Two small wheels drive a toy robot from inside a round plastic turret, and both must turn as one. They need a common axle. Distances are from its middle, the same on both sides.
- Wheel bores: 2.46 mm, from 2.6 to 7.9 mm. Each wheel is pressed on from its own end and must stop at 2.6 mm.
- Bearings: greased 2.2 mm holes from 8.7 to 10.45 mm.
- The turret's wall stands at 15.1 mm and takes the side thrust on the axle's ends.
- A bevel gear hangs over the middle, its lowest point 2.6 mm above the axle's centre line.
- Each tyre, centred at 6.2 mm, takes 32 N when someone pushes the toy down.
- Torque: 23 mN m lasting, 80 mN m at a stall.
- Yearly need: 100,000.

The wheels come on from opposite ends, so the axle is thickest in the middle and steps down twice each way. I cold-head it from steel, which forms the steps without cutting.

The middle is a collar of 3.8 mm diameter and 5.2 mm length. Its two shoulders stop the wheels at 2.6 mm and so set the track. It passes 0.7 mm under the bevel gear. Next come knurled seats, 2.5 mm over their ridges and so 0.04 mm over the wheels' bores, and then 2 mm journals that turn freely in the 2.2 mm bearings. A wheel slides over the journal and is pressed only on its seat.

The seats have a straight knurl because smooth ones wouldn't hold for long. At a friction of 0.15 a new acetal wheel grips a smooth seat with about 160 mN m, but acetal creeps, and the third that may be left, 53 mN m, is short of the 80 mN m at a stall. The knurl has 30 ridges, 0.1 mm high and 4.7 mm long. As the acetal creeps, they sink 0.02 mm into the bore and hold by their flanks. A stall loads these with 80/1.24 = 65 N on 30 x 0.02 x 4.7 = 2.8 mm², which is 23 MPa; acetal yields at about 65 MPa. A bore moulded 0.02 mm too wide halves the bite and makes it 46 MPa.

The knurl is rolled on after heading. It starts 0.3 mm from the collar, which leaves room for the dies.

With 32 N on a tyre 3.38 mm inside the bearing's middle, the seat bends with 108 N mm: 108/1.19 = 91 MPa at the knurl's root of 2.3 mm, low for steel.

The axle is 29.9 mm long, which leaves 0.15 mm to the wall at each end. The outer edges are chamfered by 0.2 mm.

The model, in FreeCAD:

```python
"""Axle."""

import FreeCAD as App
import Part
from FreeCAD import Vector

THIN_WALL = 1.2             # gearbox, turret and wheels
SHAFT_D = 2
TYRE_WIDTH = 3
TRACK = 12.4                # less than the tyre's diameter, so that a blocked turret always swings
WIRE_D, KNURL_D = 3.8, 2.5  # collar and seats of axle and drive shaft
TURRET_D = 32.6
AXLE_LENGTH = TURRET_D - 2 * THIN_WALL - 0.3        # its ends take the side thrust, on the turret's wall
BEVEL_TOE = 2.6             # from the cones' apex
KNURL_RIDGES, KNURL_DEPTH = 30, 0.1
KNURL_START = BEVEL_TOE + 0.3       # leaves the rolling dies room beside the collar
END_FLOAT = 0.2
WHEEL_HUB = (TRACK + TYRE_WIDTH) / 2 + END_FLOAT
AXLE_STEPS = ((SHAFT_D, KNURL_D, WIRE_D, KNURL_D, SHAFT_D), [s * x for s in (-1, 1) for x in (BEVEL_TOE, WHEEL_HUB - 0.1, AXLE_LENGTH / 2)[::s]])


def stepped_profile(diameters, places):
    """A shaft that is thickest between its ends: each gear or wheel goes on from its own end and stops on a shoulder."""
    points, sides, edge = [(0, places[0])], (0, *diameters, 0), 0.2
    for before, d, after, start, end in zip(sides, diameters, sides[2:], places, places[1:]):
        points += [(d / 2 - edge, start), (d / 2, start + edge)] if before < d else [(d / 2, start)]
        points += [(d / 2, end - edge), (d / 2 - edge, end)] if after < d else [(d / 2, end)]
    return [*points, (0, places[-1])]


profile = [Vector(r, 0, z) for r, z in stepped_profile(*AXLE_STEPS)]
pin = Part.Face(Part.makePolygon(profile + profile[:1])).revolve(Vector(0, 0, 0), Vector(0, 0, 1), 360)

# Straight knurl on both seats: its ridges hold the wheels when the press fit has crept
root, high = KNURL_D / 2 - KNURL_DEPTH, KNURL_DEPTH + 0.02
grooves = []
for s in (1, -1):
    z = s * KNURL_START
    corners = [Vector(root, 0, z), Vector(root + high, -high, z), Vector(root + high, high, z)]
    groove = Part.Face(Part.makePolygon(corners + corners[:1])).extrude(Vector(0, 0, s * (WHEEL_HUB - KNURL_START)))
    grooves += [groove.rotated(Vector(0, 0, 0), Vector(0, 0, 1), i * 360 / KNURL_RIDGES) for i in range(KNURL_RIDGES)]

result = pin.cut(grooves)
Part.show(result)
```
